Please design the upright that carries a drone's motor above its leg. Heights are from the top end of the leg.

- **Below:** the leg is a tube with a 27.2 mm bore. An M8 bolt crosses it at -15 mm. A fixed 6 mm pin crosses the bore at -171 mm. The upright must draw out upward by hand once the bolt is removed.
- **Above:** a steel cap with a 27.2 mm socket is bonded on. Its mouth is at +345 mm and its floor at +410 mm.

The lift pulls with up to 2 kN. A hard landing on the foot's rim bends the upright with an estimated 370 N·m at the datum. The motor also rocks, with an estimated 8 N·m, at up to 49 Hz. Stiffness matters most, because a soft upright brings the rotor's whirl down into its speed range. It works outdoors in rain. Yearly need: 180.

In flight the stress is slight: at the bolt hole 156 mm² remains, so 2 kN gives 13 MPa, and 8 N·m bends the full section with 7 MPa. The landing asks 370,000 / 1102 mm³ = 336 MPa of the full section at the datum. The bolt hole, 15 mm lower, is worse off when it lies in the plane of bending: 370 × 120/135 = 329 N·m is left there, on 8,600 mm⁴, so the hole's edge, 12.8 mm from the axis, sees 329,000 × 12.8 / 8,600 = 490 MPa before its own stress peak. Hardened and tempered 42CrMo4 yields at some 900 MPa in so thin a wall, so the tube bears it, but the rim of the hole may yield a little: look there for cracks after a hard landing. Stiffness decides the material: steel is three times as stiff as aluminium in the same bore.

I use hardened and tempered 42CrMo4 tube, 26.9 by 2.6 mm, sawn to 545 mm and cross-drilled in a jig. Its outside is ground to 26.9 ± 0.05 mm from the next size up, since stock tube may be 0.5 mm over and would jam in the leg. Only the 345 mm between leg and cap are painted: the top 65 mm stay bare for the glue, and the lower 135 mm are greased, so that they neither rust nor seize. Its bending stiffness is 210 GPa × 14,800 mm⁴ = 3.1 kN·m².

The outside leaves 0.15 mm a side in both neighbours: a sliding fit in the leg and a glue line in the cap. The top end meets the socket's floor. The lower end reaches 135 mm into the leg, five diameters, so the play lets it lean by only 0.3/135, about 0.13°. It stops well above the pin. The one 8.2 mm hole lies 120 mm from the lower end.

The part in CadQuery (millimetres):

```python
"""Post. Its lower end is z = 0, 135 mm below the top end of the leg; the heights among the constants are from the ground."""

import cadquery as cq

TOP_Z = 820
SLEEVES = {  # tubes of the frame round the post: diameter, wall and two lengths; only the short one's wall counts here
    "Short sleeve": (32, 2, 74, 200), "Long sleeve": (32, 2, 74, 380),
    "Thin sleeve": (26.9, 2.3, 34, 240),
    "Heavy sleeve": (35, 3.5, 80, 200)}
EYE_D = 8.2
FLAT_T = 2 * SLEEVES["Short sleeve"][1]
SPOKE_Z = TOP_Z - FLAT_T  # height of the motor's mount, which stands on the cap
HEAD_BOTTOM = -24
LEG_TOP = 335
POST_D, POST_WALL, POST_BOTTOM = 26.9, 2.6, 200  # steel tube, plugged into the leg and held by the M8 bolt
COLLAR_H = 30
COLLAR_BOLT_Z = LEG_TOP - COLLAR_H / 2
CAP_H = 112
CAP_SOCKET = 65
CAP_Z = SPOKE_Z + HEAD_BOTTOM - CAP_H
POST_L = CAP_Z + CAP_SOCKET - POST_BOTTOM

tube = cq.Workplane("XY").circle(POST_D / 2).circle(POST_D / 2 - POST_WALL).extrude(POST_L)
bolt_hole = (
    cq.Workplane("YZ", origin=(0, 0, COLLAR_BOLT_Z - POST_BOTTOM))
    .circle(EYE_D / 2)
    .extrude(POST_D, both=True)
)

result = tube.cut(bolt_hole)
```
